- Ends a robot's forearm tube and carries the first wrist joint.
- All heights count from the wrist's port face, z = 0, toward the tube.
- Port: Ø88, with a pilot bore Ø71 × 6.5 deep and ten M3 threads on Ø78, the first at 18°. Their hexagon screws have captive washers Ø6 and heads 2.6 high in all. A radial M3 screw at 0°, 3.5 mm below the face, sets the angle.
- Tube: Ø85, bored Ø80.5 for 31 mm, its end at z = 12. A Ø5 pin comes through its wall at z = 27, at 180°.
- The screws must be reachable with the tube in place, and a stretched rubber band covers them afterwards.
- Wires with their plugs pass through the middle.
- Load: 140 Nm in any direction when a wrist brake slips.
- Yearly need: 3,000.

The tube blocks any screwdriver from behind, so the ten screws are tightened from the side. They stand in the port, and the flange goes over them by Ø6.8 holes, then turns 9° into 3.4 mm slots. Behind the 3 mm flange runs a groove 3.2 mm wide, just enough for heads of 2.6 and a thin spanner.

The groove is the weakest section, a ring of Ø66 over Ø60. At 140 Nm it sees 140,000 / 8,950 = 16 MPa, so 6061-T6 is ample. Steps of Ø87 on both sides of the groove seat the band.

The sleeve is Ø80.3 × 30, which leaves 0.1 mm for adhesive. Over π × 80.3 × 30 = 7,570 mm² the torque asks only 0.5 MPa of the bond. A reamed hole of 4.98 mm grips the pin.

All this is round, so it is turned from hollow bar, and only keyholes and the clocking slot are milled. The bore is Ø60 at the port and widens to Ø74 in the sleeve, which saves weight. It is anodised.

CAD program (build123d, mm):

```python
"""Wrist tube end."""

import math
from functools import cache
from build123d import *

PITCH = {2: 0.4, 2.5: 0.45, 3: 0.5, 4: 0.7, 5: 0.8, 6: 1, 8: 1.25}
CLEARANCE = {2.5: 2.9, 3: 3.4, 4: 4.5, 5: 5.5, 6: 6.6, 8: 8.5}
HEX_HEAD = {3: (5.5, 2, 6, 0.6), 4: (7, 2.8, 8, 0.8), 6: (10, 4, 11, 1.6)}  # ISO 10644: flats, height; captive washer, thickness
LEAD = 0.5  # lead-in chamfer
PRESS = 0.02
BOND = 0.1
SPIGOT_PLAY = 0.1
CAP_WALL = 2
SPIGOT, SPIGOT_WALL, RECESS, TWIST = 5.5, 3, 1.5, 9  # keyhole connection and its locking turn
CLOCK_SLOT = 3.2
LAP = 1.2
BAND_T = 1
BAND_PLAY = 0.3
GEAR_SCREWS = 12
KEYHOLE_OUT = 0.1
SHIELD_T = 4
SHIELD_LIP = 1.5
SHAFT_SEAL_W = 4
BUSH_TOP = 4.5
BOARD_POST = 12
PLATE_POST = 15
BOARD_T = 1.6
PLATE_T = 1.52
TIE_HOLE = 3
HEAT_PITCH = 47
WHEEL_T = 1.9
WHEEL_GAP = 0.4
SPACER_H, THRUST_T, LINING_T = 2.5, 1.52, 1
PIN_LENGTH = 9.1
GUIDE_DEPTH = 6.3
SOLENOID_D = 14
ROD_OUT = 1.5
READER_PITCH = 15


def polar(r, degrees):
    return r * math.cos(math.radians(degrees)), r * math.sin(math.radians(degrees))


def spaced(count, first=0):
    return [first + k * 360 / count for k in range(count)]


class Module:
    """The sizes of one joint module, and the heights that follow from them."""

    def __init__(s, **sizes):
        vars(s).update(sizes)
        s.r, s.port_r, s.flange_r, s.nose_r = s.d / 2, s.port_d / 2, s.d / 2 - 1, s.d / 2 - 2
        s.nose_z = s.flange_t + s.gap
        s.band_z, s.band_w = s.flange_t - LAP + BAND_PLAY / 2, s.gap + 2 * LAP - BAND_PLAY
        s.ring_angles = spaced(s.ring_n, 180 / s.ring_n)
        s.ring_depth = s.ring_len - s.flange_t - HEX_HEAD[s.ring_m][3] + 2 * PITCH[s.ring_m]
        s.rib_angles = spaced(GEAR_SCREWS, s.first_rib)
        s.roller_z = s.hub_z + s.spline_w
        s.brim_z = s.roller_z + s.roller_w
        s.seat_z = s.brim_z + s.brim_t
        s.gear_depth = s.roller_z + s.gear_len - s.seat_z + 2 * PITCH[s.gear_m]
        s.floor_z = s.seat_z + SHAFT_SEAL_W + 1.5
        s.stack_z = s.floor_z + 1 + s.end_turn
        s.lead_z = s.stack_z + s.stack + s.end_turn
        s.journal, s.bearing_d, s.bearing_w, s.inner_ring_d = s.bearing
        s.front_bearing_z = s.hub_z - s.bearing_w - 0.5
        s.shield_depth = s.shield_len - SHIELD_T + 1.2
        s.deck_z = s.shield_z + SHIELD_T
        s.rear_bearing_z = s.deck_z - SHIELD_LIP - s.bearing_w
        s.thrust_z = s.deck_z - SHIELD_LIP + SPACER_H
        s.wheel_z = s.thrust_z + THRUST_T + LINING_T
        s.disc_spring_z = s.wheel_z + WHEEL_T + LINING_T + THRUST_T
        s.circlip_z = s.disc_spring_z + s.disc_spring[2]
        s.guide_z = s.deck_z - GUIDE_DEPTH
        s.pin_z = s.wheel_z - WHEEL_GAP - PIN_LENGTH
        s.coil_r = s.disc_d / 2 + 1 + SOLENOID_D / 2
        s.pin_r = s.coil_r - ROD_OUT
        s.board_z = s.deck_z + BOARD_POST
        s.board_top = s.board_z + BOARD_T
        s.plate_z = s.board_top + PLATE_POST
        s.plate_top = s.plate_z + PLATE_T
        s.reader_holes = [(-s.disc_d / 2 - 8, side * READER_PITCH / 2) for side in (1, -1)]
        s.heat_holes = [(side * HEAT_PITCH / 2, s.heat_y) for side in (1, -1) if s.heat_y]
        s.tube_end_d, s.steady_d = s.steady
        s.bush_d = s.steady_d + 3
        s.tie_z = s.plate_z + BUSH_TOP + s.tie_heads[s.tie_under] - 2.5
        s.arch_z = s.top_z - CAP_WALL - s.bundle_d - 1
        s.face_ring_r = (s.face_ring + s.cord) / 2
        s.clip_y = (s.bundle_d - s.notch_w) / 2 + 0.2
        s.tie_hole = (s.way_x, -s.notch_w / 2 - 1.5 - TIE_HOLE / 2)


BIG_SHAFT = dict(  # shared by the large and medium modules
    kit="Arm", bearing_no=6805, bearing=(25, 37, 7, 28.8), shaft_bore=18, end_d=22, seat_d=28, body_d=32, shaft_seal_d=42,
    groove_d=21, circlip_t=1.2, snap_t=1.5, flats=20, lining_d=34, disc_d=38, shield_m=4, shield_len=12,
    tube_d=15.875, tube_wall=1.6, steady_no=6702, steady=(15, 21), neck_d=12.4, tie_heads=(4, 10), bundle_d=4)
LARGE = Module(
    name="Large", d=150, port_d=148, port_z=90, port_x=86, crotch=2.5, rim_z=143, top_z=170, top_slope=6, crown=11, facet_x=None,
    post_r=65, posts={30: 25, 90: 20, 150: 12, 210: 12, 270: 20, 330: 25}, flange_t=5, gap=6.5, clock_len=16,
    ring_m=6, ring_n=10, ring_pcd=132, ring_len=16, keyhole=12, pilot=120, hub_d=118, hub_z=14, seal_w=7, face_ring=87, cord=1.5,
    gear_no=32, gear_d=142, gear_pcd=132, gear_m=5, gear_len=35, spline_d=110, out_pcd=100, out_len=45,
    wave_d=80, spline_w=19, roller_w=21, brim_t=4, gear_grams=2940,
    stator_d=100, rotor_d=70, stack=30, end_turn=3.5, motor_grams=(900, 450), motor_nm=4.1, amps=16, disc_spring=(0.7, 1.85, 1, 610), heat_y=50,
    first_rib=0, room_r=70.5, shield_z=108, shield_angles=(60, 120, 240, 300),
    notch_x=50, notch_w=20, way_x=60, window_z=(78, 120), bay=(16, 33, 26), tie_under=1,
    plugs={"motor": (33, 0), "power": (41, 23), "bus": (27, 28)},
    torque=281, peak=400, speed=120, **BIG_SHAFT)
MEDIUM = Module(
    name="Medium", d=120, port_d=114, port_z=68, port_x=66, crotch=2.5, rim_z=111, top_z=140, top_slope=0, crown=14, facet_x=26,
    post_r=52, posts={45: 8, 135: 8, 225: 8, 315: 8}, flange_t=3.5, gap=4.3, clock_len=12,
    ring_m=4, ring_n=12, ring_pcd=102, ring_len=10, keyhole=8.6, pilot=93, hub_d=92, hub_z=11, seal_w=6, face_ring=67, cord=1.5,
    gear_no=25, gear_d=110, gear_pcd=102, gear_m=4, gear_len=30, spline_d=85, out_pcd=77, out_len=35,
    wave_d=62, spline_w=15, roller_w=18.5, brim_t=3.5, gear_grams=1310,
    stator_d=85, rotor_d=59, stack=21, end_turn=2.5, motor_grams=(470, 260), motor_nm=1.9, amps=10, disc_spring=(0.6, 1.5, 0.85, 295), heat_y=38,
    first_rib=15, room_r=56.5, shield_z=87, shield_angles=(75, 165, 195, 285),
    notch_x=41, notch_w=16, way_x=49, window_z=(58, 92), bay=(16, 27, 27), tie_under=0,
    plugs={"motor": (28, 0), "power": (38, 20), "bus": (24, 21)},
    torque=140, peak=200, speed=180, **BIG_SHAFT)
SMALL = Module(
    name="Small", d=90, port_d=88, port_z=61.7, port_x=54, crotch=2, rim_z=94, top_z=117, top_slope=0, crown=11, facet_x=20,
    post_r=36.5, posts={60: 8, 180: 8, 300: 8}, flange_t=3, gap=3.2, clock_len=10,
    ring_m=3, ring_n=10, ring_pcd=78, ring_len=10, keyhole=6.8, pilot=71, hub_d=66, hub_z=9, seal_w=4, face_ring=46, cord=1,
    gear_no=17, gear_d=80, gear_pcd=74, gear_m=3, gear_len=20, spline_d=60, out_pcd=54, out_len=25,
    wave_d=42, spline_w=11, roller_w=12, brim_t=2.5, gear_grams=570,
    stator_d=60, rotor_d=33, stack=13, end_turn=2.5, motor_grams=(230, 65), motor_nm=0.7, amps=4, disc_spring=(0.4, 1.1, 0.6, 160), heat_y=None,
    first_rib=0, room_r=41.4, shield_z=63, shield_angles=(30, 150, 210, 330),
    notch_x=28, notch_w=14, way_x=35, window_z=(51, 76), bay=(12, 24, 24), tie_under=0,
    plugs={"motor": (20.5, 0), "power": (26.5, 16.5), "bus": (16.5, 18)},
    kit="Wrist", bearing_no=6803, bearing=(17, 26, 5, 19.9), shaft_bore=12, end_d=15, seat_d=19, body_d=22,
    shaft_seal_d=28, groove_d=14.3, circlip_t=1, snap_t=1.2, flats=13.6, lining_d=23, disc_d=28, shield_m=3, shield_len=10,
    tube_d=11.112, tube_wall=1.5, steady_no=6700, steady=(10, 15), neck_d=8, tie_heads=(8,), bundle_d=2.4,
    torque=51, peak=70, speed=180)
UPPER_TUBE, FOREARM_TUBE = (107.95, 3), (85, 2.55)  # diameter
SLEEVE, SLEEVE_WALL, SKIM = 30, 3, 0.3  # bonded lap, and what is bored out of the tube for it
TUBE_PIN, TUBE_PIN_Z = (5, 10), 15  # clocks each end in its tube
PIN_SIDE = {UPPER_TUBE: 1, FOREARM_TUBE: -1}
TUBE_ENDS = {  # connection, tube, length that shows
    "shoulder": (LARGE, UPPER_TUBE, 21), "elbow": (MEDIUM, UPPER_TUBE, 13),
    "bend": (MEDIUM, FOREARM_TUBE, 17), "wrist": (SMALL, FOREARM_TUBE, 12)}


def broken(corners):
    """A half section (r, z); a third number chamfers that corner."""
    points = []
    for k, (r, z, *size) in enumerate(corners):
        for nr, nz, *_ in (corners[k - 1], corners[(k + 1) % len(corners)]) if size else ():
            share = size[0] / math.hypot(nr - r, nz - z)
            points.append((r + (nr - r) * share, z + (nz - z) * share))
        points += [] if size else [(r, z)]
    return points


def section(corners):
    with BuildSketch(Plane.XZ) as half:
        with BuildLine():
            Polyline(broken(corners), close=True)
        make_face()
    return half.sketch


def flange_edge(s, r, seat):
    """Spigot, keyhole plate with the seat of its cover, and spanner groove, as every connection has them."""
    spigot = (s.pilot - SPIGOT_PLAY) / 2
    return [(spigot, -SPIGOT, LEAD), (spigot, 0), (r, 0, 0.3), (r, s.flange_t - LAP), (seat, s.flange_t - LAP), (seat, s.flange_t),
            (s.hub_d / 2, s.flange_t)]


@cache
def keyhole_cuts(s):
    with BuildPart() as cuts:
        with BuildSketch():
            for angle in s.ring_angles:
                with BuildLine(mode=Mode.PRIVATE):
                    track = CenterArc((0, 0), s.ring_pcd / 2, angle, TWIST)
                SlotArc(track, CLEARANCE[s.ring_m])
            with Locations([polar(s.ring_pcd / 2 + KEYHOLE_OUT, angle + TWIST) for angle in s.ring_angles]):
                Circle(s.keyhole / 2)
        extrude(amount=s.flange_t)
        with Locations((s.pilot / 2 - 2, 0, -RECESS)):
            Box(8, CLOCK_SLOT, SPIGOT, align=(Align.CENTER, Align.CENTER, Align.MAX))
    return cuts.part


def tube_end_section(end):
    s, (d, wall), shown = TUBE_ENDS[end]
    sleeve, seat, lip = d / 2 - wall + SKIM - BOND, s.port_r - BAND_T / 2, s.nose_z + LAP
    mouth, bore, tip = min(s.pilot / 2 - SPIGOT_WALL, s.hub_d / 2 - 3), round(sleeve - SLEEVE_WALL), shown + SLEEVE
    inside = [(bore, shown), (mouth, s.nose_z)] if bore < mouth else [(bore, shown + 4), (mouth, shown)]
    return [(mouth, -SPIGOT, LEAD), *flange_edge(s, s.port_r, seat), (s.hub_d / 2, s.nose_z), (seat, s.nose_z), (seat, lip), (s.port_r, lip),
            (s.port_r, lip + 1.5), (d / 2, shown), (sleeve, shown), (sleeve, tip, 1), (bore, tip, LEAD), *inside]


def tube_pin_place(tube, z):
    """On the skin of a tube, looking outward."""
    return Location(Plane((PIN_SIDE[tube] * tube[0] / 2, 0, z), x_dir=(0, 0, 1), z_dir=(PIN_SIDE[tube], 0, 0)))


end = "wrist"

s, tube, shown = TUBE_ENDS[end]
with BuildPart() as part:
    revolve(section(tube_end_section(end)), Axis.Z)
    add(keyhole_cuts(s), mode=Mode.SUBTRACT)
    with Locations(tube_pin_place(tube, shown + TUBE_PIN_Z)):
        Hole((TUBE_PIN[0] - PRESS) / 2, TUBE_PIN[1])

result = part.part
```
